This gear turns a quadcopter's rotor shaft. Heights are from the top face of the upper shaft bush.

- Shaft: 1.96 mm across, with two flats 1.3 mm apart from height 2.5 upward. It has 0.3 mm of end play. The gear goes on from above, and the shaft drives the propeller.
- Pinion: 12 teeth, module 0.3, 20 degrees, profile shift +0.3, 13.2 mm from the shaft's axis, height 0.1 to 3.8. Reduction 6.33:1.
- Torque 7 mN m at 5,700 rpm, 16 mN m with the motor stalled.
- At rest the rotor's weight may lie on the bush, which is 2 mm in the bore.
- The propeller's hub starts at height 8, with a recess 3.6 mm across and 0.3 mm deep. A knock from below must not drive the gear off its seat.
- A fixed ring of 12 mm inner radius surrounds the gear. A cover reaches in over it to radius 11, at height 3.3.
- Runs dry and open to the weather. 240,000 a year.

Acetal runs dry against a metal pinion and ignores damp, and at this volume the gear is moulded complete. The ratio asks for 76 teeth. A profile shift of −0.3 keeps the 13.2 mm centres, and the tip radius of 11.6 mm clears the ring.

The teeth are 2 mm wide, from height 0.4 to 2.4. With the end play taken up and the gear knocked up, they reach 3.0, still 0.3 mm under the cover.

The bore is 0.03 mm under the shaft, which centres the gear; its flats carry the torque. Above height 2.5 the bore is flatted, so the gear stops on the ends of the shaft's flats. The flats engage over 5.2 mm, and 16 mN m presses on them with about 9 MPa.

The hub runs up to 7.7, just under the propeller's, which stops a gear that is knocked upward. A foot 4 mm across rests on the bush. Six spokes, 1.2 mm wide and deeper toward the hub, carry a rim about 1 mm thick under the teeth and save weight.

CAD program (CadQuery, mm):

```python
"""Main gear, about the shaft's axis. The top face of the upper bush, from which the brief counts heights, lies at z = 33."""

import math
import cadquery as cq

DRAFT = 1.0
MODULE = 0.3
GEAR_TEETH = 76
PRESSURE = 20
SHIFT = 0.3
GEAR_BACKLASH = 0.08
SPIDER_TOP = 33
BUSH_BORE = 2
GEAR_GRIP = 0.03
GEAR_Z, GEAR_FACE, GEAR_RIM = 33.4, 2, 9.9
GEAR_HUB_D, GEAR_HUB_TOP, GEAR_SPOKES, GEAR_SPOKE_W = 4.6, 40.7, 6, 1.2  # the hub ends just under the propeller's, which stops a gear that rides up
SHAFT_D = 1.96
FLATS, FLATS_Z = 1.3, 35.5  # the shaft's two flats take the gear's torque, and the gear stops on their ends
HUB_Z = 41


def slope(degrees):
    return math.tan(math.radians(degrees))


def polar(r, degrees):
    return r * math.cos(math.radians(degrees)), r * math.sin(math.radians(degrees))


def turned(points):
    """A solid of revolution about the shaft's axis, of profile (r, z)."""
    return cq.Workplane("XZ").polyline(points).close().revolve(360, (0, 0), (0, 1))


def web(points, thick, at=0, draft=0):
    """A rib of profile (x, z) that is thick at height at, and thinner by its draft below."""
    sides = [
        cq.Wire.makePolygon([(x, side * (thick / 2 + (z - at) * slope(draft)), z) for x, z in points], close=True)
        for side in (-1, 1)
    ]
    return cq.Workplane(obj=cq.Solid.makeLoft(sides, True))


def tooth_outline(plane, teeth, shift, backlash):
    """Involute spur teeth, the first on +x."""
    pitch, alpha = MODULE * teeth / 2, math.radians(PRESSURE)
    base, tip, root = pitch * math.cos(alpha), pitch + MODULE * (1 + shift), pitch - MODULE * (1.25 - shift)
    thickness = MODULE * (math.pi / 2 + 2 * shift * math.tan(alpha)) - backlash

    def half(r):
        a = math.acos(base / r)
        return math.degrees(thickness / (2 * pitch) + math.tan(alpha) - alpha - math.tan(a) + a)

    for k in range(teeth):
        at = 360 * k / teeth
        rise, fall = [[polar(r, at + side * half(r)) for r in (root, (root + tip) / 2, tip)] for side in (-1, 1)]
        plane = plane.lineTo(*rise[0]) if k else plane.moveTo(*rise[0])
        plane = plane.threePointArc(rise[1], rise[2]).lineTo(*fall[2]).threePointArc(fall[1], fall[0])
    return plane.close()


top = GEAR_Z + GEAR_FACE
gear = tooth_outline(cq.Workplane("XY", origin=(0, 0, GEAR_Z)), GEAR_TEETH, -SHIFT, GEAR_BACKLASH).extrude(GEAR_FACE)
gear = gear.cut(turned([(0, GEAR_Z), (GEAR_RIM, GEAR_Z), (GEAR_RIM + GEAR_FACE * slope(0.6), top), (0, top)]))

hub = turned([
    (0, SPIDER_TOP + 0.05),
    (BUSH_BORE, SPIDER_TOP + 0.05),  # lies on the upper bush until the rotor lifts
    (BUSH_BORE, GEAR_Z),
    (GEAR_HUB_D / 2 + (GEAR_HUB_TOP - GEAR_Z) * slope(0.6), GEAR_Z),
    (GEAR_HUB_D / 2, GEAR_HUB_TOP),
    (0, GEAR_HUB_TOP),
])
gear = gear.union(hub)

spoke = web([(2, GEAR_Z), (GEAR_RIM + 0.3, GEAR_Z), (GEAR_RIM + 0.3, top - 0.3), (5, top - 0.3), (2, top + 2)], GEAR_SPOKE_W, GEAR_Z, -DRAFT)
for k in range(GEAR_SPOKES):
    gear = gear.union(spoke.rotate((0, 0, 0), (0, 0, 1), 360 * k / GEAR_SPOKES))

bore = SHAFT_D - GEAR_GRIP
round_bore = turned([
    (0, SPIDER_TOP),
    (bore / 2 + 0.35 * slope(30), SPIDER_TOP),
    (bore / 2, SPIDER_TOP + 0.35),
    (bore / 2, FLATS_Z),
    (0, FLATS_Z),
])
# A round with two flats, which face along y.
flats_plane = cq.Workplane("XY", origin=(0, 0, FLATS_Z))
flat_bore = (
    flats_plane.circle(bore / 2).extrude(HUB_Z - FLATS_Z)
    .intersect(flats_plane.rect(2 * bore, FLATS).extrude(HUB_Z - FLATS_Z))
)

result = gear.cut(round_bore).cut(flat_bore)
```
